In a spraying quadcopter's centre frame, this part closes the top of eight arm clamps and takes the 1.4 kN push that each arm gives it, in its plane, at full thrust. From the frame's centre the clamps lie on the 45 degree diagonals at radii of 94 and 137 mm; each has a 3 mm dowel in the middle, M4 threads 14.5 mm to either side, and sunk M3 cap screws at 21.5 mm that must be tightened with a 2.5 mm key after this part is on, and four leg posts offer M3 threads at (±122, ±66). Power plugs stand on the diagonals at a radius of 55 mm, and their leads loop up past this level out to about 75 mm, while the canopy's inner wall runs 4 mm inside a line through (56, 131), (86, 123) and (142, 67), mirrored to all quarters; 200 a year.

The push runs from arm to arm, so it can go round an opening as long as the ring stays wide. I cut an eight-sided window, 156 mm across, which lets the plugs' leads loop through and gives access to the electronics. That leaves 48 mm of ring at nose and tail and 59 mm at the sides, in 2.5 mm 6061-T6.

The outline stands 5 mm inside the canopy's line, which clears its inner wall by about 1 mm.

Over each sunk cap screw is a 3.4 mm hole. It passes the key but not the screw's head, so the order is fixed: caps on loose, plate onto their dowels, then tighten. That way the plate lines up the caps before they grip. Dowel holes are 3.1 mm, and the M4 holes 4.5 mm.

The plate is routed from sheet in one set-up, so the dowel pattern is as true as the machine, then tumbled and anodised.

The part in CadQuery (millimetres):

```python
"""Upper plate."""

import math
import cadquery as cq

ARM_ANGLES = (45, 135, 225, 315)
CLEAR = {3: 3.4, 4: 4.5}
CLAMP_RS = (94, 137)
CLAMP_SCREW_Y = 21.5
PLATE_SCREW_Y = 14.5
KEY_HOLE = 3.4  # the caps' screws are tightened through the upper plate, once it has lined up their dowels
DOWEL_PLATE_HOLE = 3.1
PLATE_T = 2.5
UPPER_INSET, UPPER_WINDOW = 5, [(36, 78), (78, 36)]
RIM = [(56, 131), (86, 123), (142, 67)]  # one quarter
RIM_R = 9
LEG_X = 122
LEG_Y = 66


def polar(r, angle):
    return r * math.cos(math.radians(angle)), r * math.sin(math.radians(angle))


def both_halves(half):
    return half + [(-x, y) for x, y in reversed(half) if x]


def four_quarters(quarter):
    return both_halves([(x, -y) for x, y in quarter] + quarter[::-1])


def arm_screws(y):
    """Screws at y to either side of each arm's centre line."""
    points = []
    for a in ARM_ANGLES:
        c, s = polar(1, a)
        points += [(r * c - t * s, r * s + t * c) for r in CLAMP_RS for t in (-y, y)]
    return points


CLAMP_SCREWS, PLATE_SCREWS = arm_screws(CLAMP_SCREW_Y), arm_screws(PLATE_SCREW_Y)
CLAMP_DOWELS = [polar(r, a) for a in ARM_ANGLES for r in CLAMP_RS]
LEG_POSTS = [(s * LEG_X, t * LEG_Y) for s in (1, -1) for t in (-1, 1)]

window = (
    cq.Workplane("XY")
    .polyline(four_quarters(UPPER_WINDOW))
    .close()
    .extrude(PLATE_T)
    .edges("|Z")
    .fillet(RIM_R)
)

plate = (
    cq.Workplane("XY")
    .polyline(four_quarters(RIM))
    .close()
    .offset2D(-UPPER_INSET)
    .extrude(PLATE_T)
    .edges("|Z")
    .fillet(RIM_R)
    .cut(window)
    .faces(">Z")
    .workplane(origin=(0, 0, 0))
    .pushPoints(PLATE_SCREWS)
    .hole(CLEAR[4])
    .pushPoints(LEG_POSTS)
    .hole(CLEAR[3])
    .pushPoints(CLAMP_SCREWS)
    .hole(KEY_HOLE)
    .pushPoints(CLAMP_DOWELS)
    .hole(DOWEL_PLATE_HOLE)
)

result = plate
```
